- Lifts one corner of a small racing drone; turns anticlockwise seen from above.
- Wanted: 0.67 N of thrust at 19,100 rpm for no more than 4.7 mN m. Structure for 1.3 N.
- Seat: flat, 8 mm across, on top of the motor. A 1.5 mm shaft stands 3.4 mm out of it and centres the part.
- Two M2 x 6 screws, 5 mm apart either side of the shaft, clamp it and carry the torque. The motor has 2.8 mm of thread.
- A frame plate at the same height comes to 43.5 mm from the axis.
- It hits gates and grass, and pilots replace it often, so it must be cheap.
- 6,000 a year.

A cheap part that is often broken suits moulding. I choose plain PA6: it bends in a knock, and it fills a trailing edge 0.4 mm thick.

The diameter is 76 mm, which stays 5 mm clear of the frame. Two blades have 2.5 inches of pitch over the outer part: at 28 mm radius the blade rises about 2.9 mm over 8.1 mm. I expect this to give the thrust within the torque, to be tested on a bench. The section has a round nose and a nearly flat underside. Measured along the axis, it thins from 1.7 mm at the root (about 1.5 mm square to the pitched blade) to 0.8 mm at the tip, as the bending falls off. Seen from above, the blade is widest, about 9 mm, at mid-span.

The hub is 3.6 mm high, so the screws enter 2.4 mm and cannot bottom, and the shaft ends just below its top. The bore is 1.55 mm for a close fit. All holes run along the axis, and the mould parts along the blade edges, so it needs no slides.

The part in FreeCAD (millimetres):

```python
"""Propeller CCW."""

import FreeCAD as App
import Part
from FreeCAD import Vector

M2_CLEAR = 2.2
PROP_SCREWS, HUB_W, HUB_H, HUB_BORE, HUB_SCREW, BLADE_MID = 5, 5.2, 3.6, 1.55, M2_CLEAR, 1.8
BLADE_EDGE = 0.4  # trailing edge, as thin as plain nylon fills
AEROFOIL = [(0.025, 0.32, -0.19), (0.1, 0.57, -0.25), (0.3, 0.77, -0.23), (0.6, 0.65, -0.2)]  # Clark Y: share of the chord; back and face as shares of the thickness
BLADE = [  # radius, leading edge, trailing edge, rise from one to the other, thickness
    (3.6, 1.9, -1.9, 1.7, 1.7), (6, 2.6, -2.6, 2.4, 1.7), (10, 3.7, -3.8, 2.9, 1.6), (16, 4.5, -4.5, 3.3, 1.4),
    (22, 4.6, -4.5, 3.3, 1.2), (28, 4.2, -3.9, 2.9, 1), (33, 3.7, -3.3, 2.1, 0.9), (37.9, 3, -2.6, 1.5, 0.8)]


def pair(x, y):
    return [(x, y), (-x, y)]


def chord(row, hand):
    """Trailing and leading edge (y, z) of a row of BLADE, for the blade along +x; the mould parts along them."""
    _, lead, trail, rise, _ = row
    return (hand * trail, BLADE_MID - rise / 2 + BLADE_EDGE / 2), (hand * lead, BLADE_MID + rise / 2)


hand = 1

roots = [at[0] ** 0.5 for at in AEROFOIL] + [1.0]
steps = [1 - r for r in roots[::-1]] + [1.0] + [1 + r for r in roots]
sections = []
for row in BLADE:  # a round nose, a nearly flat face and a thin trailing edge
    tail, nose = [Vector(row[0], *edge) for edge in chord(row, hand)]
    land = App.Rotation(Vector(1, 0, 0), -90 * hand).multVec((nose - tail).normalize()) * BLADE_EDGE
    back, face = [[nose + (tail + land * 0.5 - nose) * at[0] + Vector(0, 0, at[side] * row[4]) for at in AEROFOIL] for side in (1, 2)]
    curve = Part.BSplineCurve()
    curve.interpolate(Points=[tail, *back[::-1], nose, *face, tail + land], Parameters=steps)
    sections.append(Part.Wire([curve.toShape(), Part.LineSegment(tail + land, tail).toShape()]))
blade = Part.makeLoft(sections, True, False, False, 8)

x, r = PROP_SCREWS / 2, HUB_W / 2
slot = Part.Wire([edge.toShape() for edge in (
    Part.LineSegment(Vector(-x, -r, 0), Vector(x, -r, 0)),
    Part.Arc(Vector(x, -r, 0), Vector(x + r, 0, 0), Vector(x, r, 0)),
    Part.LineSegment(Vector(x, r, 0), Vector(-x, r, 0)),
    Part.Arc(Vector(-x, r, 0), Vector(-x - r, 0, 0), Vector(-x, -r, 0)))])
prop = Part.Face(slot).extrude(Vector(0, 0, HUB_H))
prop = prop.makeFillet(0.4, [e for e in prop.Edges if e.CenterOfMass.z > HUB_H - 0.01])
prop = prop.multiFuse([blade, blade.rotated(Vector(0, 0, 0), Vector(0, 0, 1), 180)])
prop = prop.cut(Part.makeCylinder(HUB_BORE / 2, HUB_H + 2, Vector(0, 0, -1)))
for at in pair(PROP_SCREWS / 2, 0):
    prop = prop.cut(Part.makeCylinder(HUB_SCREW / 2, HUB_H + 2, Vector(*at, -1)))

result = prop
Part.show(result)
```
